- Lines an air outlet in the side of a drone's landing carrier, so that rotor wash leaves the landing bowl. Twelve per carrier, 360 a year.
- Wall: ABS, 2.7 mm thick, leaning inward by 3.3° towards the top. The duct itself runs level.
- Opening in the wall: 66.6 wide, 110.6 high, corner radius 12.3. Three such openings stand 78.5 apart in each wall; beyond the outer two, 10.9 mm of wall is left before a tapered opening.
- The duct goes in from inside and should finish flush outside, with no fastener showing.
- Measured from the wall's outside at the opening's centre, 107 mm of depth is free. At that depth the bowl's skin passes 56 mm above the centre line.
- Air: about 0.04 m³/s each, through at least 5,500 mm².
- Indoor use, with knocks from hands and boxes.

At 360 a year a simple aluminium mould pays its way. The material is ASA, which bonds well to the ABS wall.

The tube is 102 mm long with 2 mm walls. Its bore is 62 × 106 at the mouth and tapers by 1° a side, so that the core draws out. The inner end is still 58.4 × 102.4, about 5,900 mm², and air passes it at roughly 7 m/s.

The nose is 66 × 110 and fills the opening with 0.3 mm of gap all round. Behind the wall a flange of 74 × 118, 2 mm thick, takes the adhesive with 0.1 mm left for the bond. At a pitch of 78.5 neighbouring flanges stay 4.5 mm apart, and the outer ones stay 3.5 mm from the flanges of the tapered ducts. The nose's face and the flange both lean by 3.3°, so the duct sits flush while its tube runs level.

CAD program (CadQuery, mm):

```python
"""Duct. The origin is on the wall's outside at the opening's centre; y points up and z out of the wall."""

from math import atan, cos, degrees, radians, sin, tan
import cadquery as cq

SKIRT_Z, RIM_Z = 225, 485
SKIRT, RIM = (325, 216, 60), (310, 172, 36)  # half across the flats, half a long side, corner radius
SHELL_WALL = 2.7
SLOT_W = 62
SLOT_H = 106
SLOT_R = 10
DUCT_LENGTH, DUCT_WALL, DUCT_DRAFT = 102, 2, 1
LINER_FLANGE = 4
BOND = 0.1
WALL_LEAN = degrees(atan((SKIRT[0] - RIM[0]) / (RIM_Z - SKIRT_Z)))


def slot_outline(grow=0):
    """A duct's mouth."""
    return (
        cq.Sketch()
        .rect(SLOT_W + 2 * grow, SLOT_H + 2 * grow)
        .vertices()
        .fillet(SLOT_R + grow)
        .reset()
    )


def wall_plane(depth):
    """In a liner's frame, the plane that lies so deep behind the leaning wall's outside."""
    lean = radians(WALL_LEAN)
    return cq.Plane(origin=(0, 0, -depth), xDir=(1, 0, 0), normal=(0, sin(lean), cos(lean)))


def wall_slab(outline, front, back):
    thickness = (back - front) * cos(radians(WALL_LEAN))
    layer = cq.Workplane(wall_plane(front)).rect(200, 200).extrude(-thickness)
    return cq.Workplane("XY").placeSketch(outline).extrude(20, both=True).intersect(layer)


def duct_taper(grow, start=5, end=-DUCT_LENGTH):
    mouths = [
        slot_outline(grow + z * tan(radians(DUCT_DRAFT))).moved(cq.Location((0, 0, z)))
        for z in (start, end)
    ]
    return cq.Workplane("XY").placeSketch(*mouths).loft(ruled=True)


seat = SHELL_WALL + BOND
result = (
    duct_taper(DUCT_WALL)
    .cut(cq.Workplane(wall_plane(seat + 1)).rect(200, 200).extrude(30))
    .union(wall_slab(slot_outline(DUCT_WALL + LINER_FLANGE), seat, seat + DUCT_WALL))
    .union(wall_slab(slot_outline(DUCT_WALL), 0, seat + 1))
    .cut(duct_taper(0, 6, -DUCT_LENGTH - 1))
)
```
